A small closure is wanted for the back of three contact pockets in a connector, before PVC is moulded round them. Heights are from the connector's centre line.

- Slot: across a glass-filled PBT sleeve, open above and at the sides, 2.4 mm wide at the centre line. Each face leans 1°, so it widens upward. The web below is thin and cracks if the slot is forced open.
- The closure ends flush with the outside of the sleeve (the insert, in the program). At the slot this has upright sides at x ±10.4 up to z 2.0, a low roof that rises to z 3.0 at x ±5.1, and a steep gable from there to a flat top at z 6.6, x ±3.1.
- Contacts at x ±7, z -2 and x 0, z +2 cross the slot as low U-shaped necks, 2.6 mm wide inside, from 2.8 to 1.5 mm below each axis.
- The pockets in front are 4.4 mm wide and reach 2.7 mm above each axis. No melt may enter, at up to 15 MPa.
- A 1.4 mm steel pin comes down on the middle, to z 5.6, and holds the closure during moulding.
- It must stay put until then.
- 500,000 a year.

This works like a sluice gate: a flat wedge pressed down into the slot. Its underside follows the three necks, with a tooth that fills each one and presses it into its seat. Beside every pocket it laps at least 0.4 mm of land, so melt finds no straight way in.

A wedge tight over its whole face would force the slot open and crack the web. The body is therefore 0.1 mm thinner than the slot. Two ribs on its back, 1.5 mm long and 0.2 mm high, are the only tight places. They crush by 0.1 mm, push the front face against the pockets and hold the wedge until it is moulded in. That asks for a tough plastic that yields, so it is PA6, V0 grade.

A notch in the top, 0.04 mm narrower than the steel pin, grips it. The outline is flat, so the mould opens through the thickness without slides.

CAD program (CadQuery, mm):

```python
"""C13 cap. A wedge that shuts the pockets like a sluice gate: its face laps their mouths, and its teeth press each neck into its seat."""

from math import radians, tan
import cadquery as cq

POLE_PITCH, EARTH_OFFSET = 14, 4
POLES = {"Line": (POLE_PITCH / 2, -EARTH_OFFSET / 2), "Neutral": (-POLE_PITCH / 2, -EARTH_OFFSET / 2), "Earth": (0, EARTH_OFFSET / 2)}
NOSE = (23, 15.8, 5)
DRAFT = 0.5
HOLD_D = 1.4
HOLD_TOP = (7.5, 18.5)
SOCKET_Z = 5.6
BEND_R = 0.7
CHANNEL_W = 2.6
CHANNEL_FLOOR = -2.8
NECK_TOP = -1.5  # the neck is the narrowest section: 4 mm2, for 15 A
INSERT_Y = 4.8
INSERT_END = 40
INSERT_X = 10.55
INSERT_LOW = -7
ROOF = (INSERT_X, 2.2), (5.2, 3.2), (3.2, 6.8)
POCKET_W = 4.4
POCKET_TOP = 2.7
CAP_T, CAP_WEDGE, CAP_PLAY, CAP_LAP = 2.4, 1, 0.1, 0.4  # the slot's width, lean of each face, play behind the cap, least land beside a pocket
CRUSH_L, CRUSH_H = 1.5, 0.2  # two crush ribs on the cap's back, between the poles
NOTCH_GRIP = 0.04
CAP_Y = HOLD_TOP[1] - CAP_T / 2  # under the rear holding pin, which clamps it down during the shot


def both_sides(*right):
    """The corners of a symmetric outline, from its right half."""
    return [*right, *[(-x, z) for x, z in reversed(right)]]


def beyond(a, b):
    """The point on the line from a through b, half as far again."""
    return b[0] + (b[0] - a[0]) / 2, b[1] + (b[1] - a[1]) / 2


def drafted(corners):
    """An outline extruded from the insert's end toward the mating face, narrowing as it goes."""
    return (
        cq.Workplane("XZ", origin=(0, INSERT_END, 0))
        .polyline(corners)
        .close()
        .extrude(INSERT_END - INSERT_Y, taper=DRAFT)
    )


CAP_END, LAND_Z = CAP_Y + CAP_T, NECK_TOP - EARTH_OFFSET / 2
CAP_BACK = CAP_END - CAP_PLAY


def envelope():
    """The insert's outside: a low roof, and a steep gable that rises through it."""
    eaves, valley, top = ROOF
    low = drafted(both_sides((INSERT_X, INSERT_LOW), eaves, beyond(eaves, valley)))
    gable = drafted(both_sides(beyond(top, valley), top))
    return low.union(gable)


def section():
    """The cap seen from the front, down to the level of the contacts' necks, with teeth that fill the inside of each neck."""
    foot = POCKET_W / 2 + CAP_LAP
    gate = (
        cq.Workplane("XZ")
        .polyline(both_sides((foot, LAND_Z + EARTH_OFFSET), (POLE_PITCH / 2 - foot, LAND_Z), (NOSE[0], LAND_Z), (NOSE[0], NOSE[0])))
        .close()
        .extrude(-INSERT_END)
    )
    tooth = (
        cq.Workplane("XZ")
        .center(0, (POCKET_TOP + CHANNEL_FLOOR) / 2)
        .rect(CHANNEL_W, POCKET_TOP - CHANNEL_FLOOR)
        .extrude(-INSERT_END)
        .edges("|Y")
        .edges("<Z")
        .fillet(BEND_R)
    )
    for x, z in POLES.values():
        gate = gate.union(tooth.translate((x, 0, z)))
    return gate


# the wedge, thicker toward the top
lean = NOSE[0] * tan(radians(CAP_WEDGE))
cap = (
    cq.Workplane("YZ")
    .polyline([
        (CAP_Y + lean, -NOSE[0]),
        (CAP_BACK - lean, -NOSE[0]),
        (CAP_BACK + lean, NOSE[0]),
        (CAP_Y - lean, NOSE[0]),
    ])
    .close()
    .extrude(NOSE[0], both=True)
    .intersect(section())
    .intersect(envelope())
)

# the notch grips the rear holding pin
notch = cq.Workplane("XY", origin=(0, HOLD_TOP[1], SOCKET_Z)).box(
    HOLD_D - NOTCH_GRIP, 2 * CAP_T, NOSE[1], centered=(True, True, False)
)

# the ribs press it forward, and yield before the insert cracks
ribs = (
    cq.Workplane("XY")
    .rarray(POLE_PITCH / 2, 1, 2, 1)
    .polygon(4, 2 * CRUSH_H)
    .extrude(CRUSH_L / 2, both=True)
    .rotate((0, 0, 0), (1, 0, 0), -CAP_WEDGE)
    .translate((0, CAP_BACK, 0))
)

result = cap.cut(notch).union(ribs)
```
